A plastic blank closes a server's drive bay, but radio noise passes through plastic. This piece sits behind the blank and bridges the bay's height in metal each time the blank is pushed in. Datum: x from the blank's centreline, y = 0 at the side rails' front ends, z = 0 on the steel cage below. Millimetres.

- Blank: flat rear face at y 6, 120 wide, z 2 to 10.8, with five studs 1.6 across, 28 apart, on z 6.4. They are heat-staked over this piece. Near the blank's lower edge two keys stand out rearward to y 1, at x ±56 to ±59 and z 0 to 1.2; the lower contacts must stay between them.
- Steel deck above: underside z 11.8, from y -4.6 rearward.
- Cage below: z 0.
- On the way in, it passes a mouth whose top is at z 11.4; below, the mouth is open between x ±60.
- Contact all along both edges, light enough for the blank to come out by hand: about 10 N a row at most.
- Indoor air; 30,000 a year.

Contact along two long edges calls for many independent springs, since one stiff edge would touch only at its high spots. The shield is a channel of 0.2 mm stainless 301 spring strip: a web on the blank, and two flanges cut into fingers 5 mm wide at 6 mm pitch, 20 above and 18 below.

Free, the upper fingers stand 0.4 mm above the deck's underside, and the lower ones 0.2 mm past the cage's face. That gives an estimated 5 N a row, still to be tested. The tips turn inward at 25 degrees, so the mouth and the deck press the fingers in instead of catching them.

A progressive die cuts and bends the strip. The bend radius is 0.8 mm, four times the thickness, and the bends run across the rolling direction, so that the hard strip doesn't crack. Five 1.8 mm holes clear the studs by 0.1 mm all round.

CAD program (CadQuery, mm):

```python
"""Blank shield."""

from math import radians, tan
import cadquery as cq

T = 0.91  # galvanised sheet
LAP = 3  # each row's section begins this far past the web's middle, so that the two overlap
DECK = 12.7
FACE_Y = 8.5
SLOT_Z = 6.4
SLOT_HEIGHT = 10
PLAY = 0.2
ARM_TIP = -16
LEAD_IN = 25
BLANK_WALL = 2.5
BLANK_BACK = (120, 8.8)
STAKES = 5
STAKE_PITCH = 28
STAKE_D = 1.6
LEAF, LEAF_R = 0.2, 0.8  # the shield's strip and bend radius
FINGER_PITCH, FINGER_SLIT = 6, 1
# count, root, crest, tip: the slits end at y = root; (y, z) is the free crest as a sharp corner, which the bend rounds off by up to 0.07; the tip turns inward
FINGERS = ((20, 0, (-6.5, DECK - T + 0.4), 3), (18, 4, (-0.5, -0.3), 1.8))  # they press on the deck, and on the server's cage at z = 0
SHIELD_Y = FACE_Y - BLANK_WALL


def flange(line, width, t, r):
    """Sheet bent along its middle line in the YZ plane, centred on x = 0."""
    points = [cq.Vector(*p) for p in line]
    ways = [(b - a).normalized() for a, b in zip(points, points[1:])]

    # Ends of the straight runs, each with its direction
    stations = [(points[0], ways[0])]
    for knee, way, on in zip(points[1:], ways, ways[1:]):
        back = (r + t / 2) * tan(way.getAngle(on) / 2)
        stations += [(knee - way * back, way), (knee + on * back, on)]
    stations.append((points[-1], ways[-1]))

    left = [(p.x - d.y * t / 2, p.y + d.x * t / 2) for p, d in stations]
    right = [(p.x + d.y * t / 2, p.y - d.x * t / 2) for p, d in stations]

    profile = cq.Workplane("YZ", origin=(-width / 2, 0, 0)).moveTo(*right[0])
    for face in (left, right[::-1]):
        profile = profile.lineTo(*face[0]).lineTo(*face[1])
        for bend_end, run_end in zip(face[2::2], face[3::2]):
            profile = profile.tangentArcPoint(bend_end, relative=False).lineTo(*run_end)
    return profile.close().extrude(width)


# A channel of spring strip that stiffens the blank, and whose two rows of fingers close the bay against EMI
web = SHIELD_Y - LEAF / 2
rows = []
for side, (count, root, (y, z), tip) in zip((1, -1), FINGERS):
    width, crest = count * FINGER_PITCH - FINGER_SLIT, z - side * LEAF / 2
    line = [(web, SLOT_Z - side * LAP), (web, SLOT_Z + side * BLANK_BACK[1] / 2), (y, crest), (y - tip, crest - side * tip * tan(radians(LEAD_IN)))]
    slits = (
        cq.Workplane("XZ", origin=(0, root, z))
        .rarray(FINGER_PITCH, 1, count - 1, 1)
        .rect(FINGER_SLIT, SLOT_HEIGHT)
        .extrude(root - ARM_TIP)
    )
    rows.append(flange(line, width, LEAF, LEAF_R).cut(slits))

stake_holes = (
    cq.Workplane("XZ", origin=(0, web, SLOT_Z))
    .rarray(STAKE_PITCH, 1, STAKES, 1)
    .circle((STAKE_D + PLAY) / 2)
    .extrude(LEAF, both=True)
)

result = rows[0].union(rows[1]).cut(stake_holes)
```
